Separates the gear from the motor in a robot's wrist joint and carries the rotor's front bearing. Heights are from the gear ring's face, toward the motor, in mm.
- Gear ring: Ø70, its outside free for 5 below the face. Twelve M3 screws on Ø62 pass through it.
- The gear's turning wave generator ends at -0.5.
- Bearing: 17 x 26 x 5, sealed, from 1 to 6.
- Motor case: sits at height 3 with a bore of Ø50.04, and is held by the same screws.
- The motor's windings begin at 6, between Ø37 and Ø46.
- Gear, bearing and motor must share one axis. Grease must stay on the gear's side.
- Torque from motor and brake: about 1 N m.
- The assembled unit passes through a bore of Ø72.4.
- 75 a year.

This plate is mostly a set of centring diameters, so it is turned from aluminium bar in two chuckings and then drilled. With 1 N m to carry, the web needs only 3 mm, which keeps the joint short.

Toward the gear, a thin skirt reaches 2.5 mm down round the ring and centres on it. Its outside is 72.2 mm, which just passes the 72.4 mm bore and leaves the skirt about 1.1 mm thick. Toward the motor, a pilot of 49.96 mm enters the case by 2.5 mm and stops 0.5 mm short of the windings.

The bearing sits in a 26 mm bore, 5 mm deep, against a lip 1 mm thick. The lip's hole is 22 mm, so the plate and the sealed bearing together shut the grease in. The plate's face goes onto the gear ring with liquid gasket, or grease would creep between them to the screw holes. Round the bearing the metal stands slightly higher than the pilot, to support its full width.

Twelve 3.4 mm holes let the common screws through.

The model, in FreeCAD:

```python
"""Small bearing plate. The gear ring's face, height 0 in the brief, lies at z = -7.5 here; +z points toward the motor."""

import math
import FreeCAD as App
import Part
from FreeCAD import Vector

seat = -46
pilot_r, case_flange = 36.2, 3
roller = (40, 65, 10)
clamp_t = 2.5
spline_r, spline_t, cup = 35, 7.5, 21.5
spline_m, spline_screw_r, spline_n = 3, 31, 12
plate_t, plate_lip, motor_pilot = 3, 1, 2.5
ball = (17, 26, 5)
stator_r = 25
PLAY = 0.02

roller_z = seat - case_flange
boss_z = roller_z + roller[2] + clamp_t
spline_z = boss_z + cup
plate_z = spline_z + spline_t
motor_z = plate_z + plate_t
ball_z = plate_z + plate_lip
CLEAR = {2.5: 2.9, 3: 3.4, 4: 4.5, 5: 5.5, 6: 6.6, 8: 9, 10: 11, 12: 13.5}


def outline(*points):
    """A closed face through (x, z) corners. A third number chamfers the corner."""
    spots, corners = [Vector(p[0], 0, p[1]) for p in points], []
    for k, point in enumerate(points):
        here = spots[k]
        if len(point) > 2:
            back = (spots[k - 1] - here).normalize()
            ahead = (spots[(k + 1) % len(spots)] - here).normalize()
            corners += [here + back * point[2], here + ahead * point[2]]
        else:
            corners.append(here)
    return Part.Face(Part.makePolygon(corners + corners[:1]))


def circle_of(radius, count, z=0, start=0):
    angles = [math.radians(start + 360 * k / count) for k in range(count)]
    return [Vector(radius * math.cos(a), radius * math.sin(a), z) for a in angles]


race, top, pilot = ball[1] / 2, ball_z + ball[2], stator_r - PLAY
profile = outline(
    (race - 2, plate_z), (spline_r + PLAY, plate_z), (spline_r + PLAY, plate_z - 2.5, 0.3),
    (pilot_r - 0.1, plate_z - 2.5), (pilot_r - 0.1, motor_z, 0.4),
    (pilot, motor_z), (pilot, motor_z + motor_pilot, 0.3), (race + 2.5, motor_z + motor_pilot),
    (race + 2.5, top, 0.3), (race, top, 0.4), (race, ball_z), (race - 2, ball_z))
plate = profile.revolve(Vector(0, 0, 0), Vector(0, 0, 1), 360)

spline_screws = circle_of(spline_screw_r, spline_n, plate_z - 1, 180 / spline_n)
holes = [Part.makeCylinder(CLEAR[spline_m] / 2, plate_t + 2, place) for place in spline_screws]

result = plate.cut(holes)
Part.show(result)
```
